Stranded wire, 2.4 mm over its insulation, is pushed by hand into a head turning at 1,350 rpm. The guide turns with the head, leads the wire to the axis and backs it up close to a single blade. It sees 8,000 wires a day, with plastic dust and copper hairs.

Measured back from the head's front face:
- 0 to 10 mm: seat, 14 H7, with an M4 set screw from the side at 5 mm.
- 10 to 13 mm: hole of 12 mm. The blade's heel bears here on a diameter of 11 mm, with at most the flyweight's 17 N.
- Beyond 13 mm: a window in the blade carrier, 6.5 mm wide.
- 16.5 mm: plane of the cut. The blade's bevel rises toward the guide at 25° from an edge that comes within 0.48 mm of the axis. Keep 0.3 mm from it, as the pull draws the blade forward by its play.

The guide is exchanged for other wire sizes and must slide out after long use. We need 1,000 a year in this size.

The wire stands still while the guide spins round it, all day. That calls for a hard bore, so the guide is turned from O1 tool steel, hardened to 60 HRC and ground on seat and collar.

The bore is 2.5 mm, 0.1 more than the wire, and runs parallel for 11.2 mm. A 90° cone opens it to 11.5 mm at the mouth, so that the hand needn't aim closely.

The 6 mm nose passes the carrier's window with about 0.2 mm on either side. It ends 0.8 mm from the plane of the cut and is coned at the bevel's 25°. At the nose's 1.5 mm tip radius the bevel has risen (1.5 − 0.48) × tan 25° = 0.48 mm, which leaves 0.32 mm.

The seat is 13.97 mm across, to slip in 14 H7. A waist of 13 mm takes the set screw, so its mark stays below the fit and the guide still slides out. The 11 mm collar for the heel is 3 mm long.

The model, in CadQuery:

```python
"""Wire guide. One for each size of wire; origin in the mouth. Its collar ends flush with the front disc's rear face."""

import math
import cadquery as cq

LEAD_IN = 0.3  # on shaft ends and short seats
SLIP = 0.03  # taken off a shaft that slips into a reamed seat
HUB_DISC_X, HUB_DISC_T = 11, 10
HEAD_GAP = 30
FRONT_DISC_T = 13
GAP_X = HUB_DISC_X + HUB_DISC_T
FRONT_DISC_X = GAP_X + HEAD_GAP
HEAD_FACE_X = FRONT_DISC_X + FRONT_DISC_T
CARRIER_X, CARRIER_T = 44.5, 6
BLADE_BEVEL = 25
BLADE_SCREW_Z = CARRIER_T / 2
BLADE_X = CARRIER_X + BLADE_SCREW_Z  # the plane of the cut runs through the screw, so that a small swing leaves the depth as it is
GUIDE_COLLAR_D = 11  # the heel bears on it; the same on every wire guide
WIRE_D, GUIDE_PLAY = 2.4, 0.1  # as fitted, for 0.75 mm2
GUIDE_D, GUIDE_MOUTH = 14, 11.5
GUIDE_L, GUIDE_CONE, GUIDE_ROOT = 10, 90, 0.5
GUIDE_BORE = WIRE_D + GUIDE_PLAY
GUIDE_CONE_L = (GUIDE_MOUTH - GUIDE_BORE) / 2 / math.tan(math.radians(GUIDE_CONE / 2))
GUIDE_NOSE_D = 6
GUIDE_TIP_D = GUIDE_BORE + 0.5  # the nose is coned like the bevel, and backs up the wire near the edge
DEEPEST_CUT_R = WIRE_D / 5  # the edge is set so near the spindle in the thickest insulation
BEVEL_ROOM = 0.3  # from bevel to nose at that setting, as the pull draws the carrier forward by its play
GUIDE_GAP = math.ceil(10 * (BEVEL_ROOM + (GUIDE_TIP_D / 2 - DEEPEST_CUT_R) * math.tan(math.radians(BLADE_BEVEL)))) / 10
GUIDE_TIP_L = (GUIDE_NOSE_D - GUIDE_TIP_D) / 2 * math.tan(math.radians(BLADE_BEVEL))
GUIDE_ALL = HEAD_FACE_X - BLADE_X - GUIDE_GAP
GUIDE_WAIST_D, GUIDE_WAIST_L = 13, 4.5  # for the set screw, whose mark stays off the fit


def is_circle_at(edge, d, z):
    """Whether a round edge of a turned piece has that diameter and height."""
    return abs(edge.radius() - d / 2) < 1e-3 and abs(edge.Center().z - z) < 1e-3


r = (GUIDE_D - SLIP) / 2
waist_top = (GUIDE_WAIST_L - GUIDE_L) / 2
waist_bottom = -(GUIDE_WAIST_L + GUIDE_L) / 2

guide = (
    cq.Workplane("XZ")
    .polyline([
        (GUIDE_MOUTH / 2, 0), (GUIDE_BORE / 2, -GUIDE_CONE_L), (GUIDE_BORE / 2, -GUIDE_ALL), (GUIDE_TIP_D / 2, -GUIDE_ALL),
        (GUIDE_NOSE_D / 2, GUIDE_TIP_L - GUIDE_ALL), (GUIDE_NOSE_D / 2, -FRONT_DISC_T), (GUIDE_COLLAR_D / 2, -FRONT_DISC_T),
        (GUIDE_COLLAR_D / 2, -GUIDE_L), (r - LEAD_IN, -GUIDE_L), (r, LEAD_IN - GUIDE_L),
        (r, waist_bottom), (GUIDE_WAIST_D / 2, waist_bottom), (GUIDE_WAIST_D / 2, waist_top), (r, waist_top),
        (r, -LEAD_IN), (r - LEAD_IN, 0),
    ])
    .close()
    .revolve(360, (0, 0, 0), (0, 1, 0))
    .edges("%CIRCLE")
    .filter(lambda e: is_circle_at(e, GUIDE_NOSE_D, -FRONT_DISC_T) or is_circle_at(e, GUIDE_COLLAR_D, -GUIDE_L))
    .fillet(GUIDE_ROOT)
)

result = guide
```
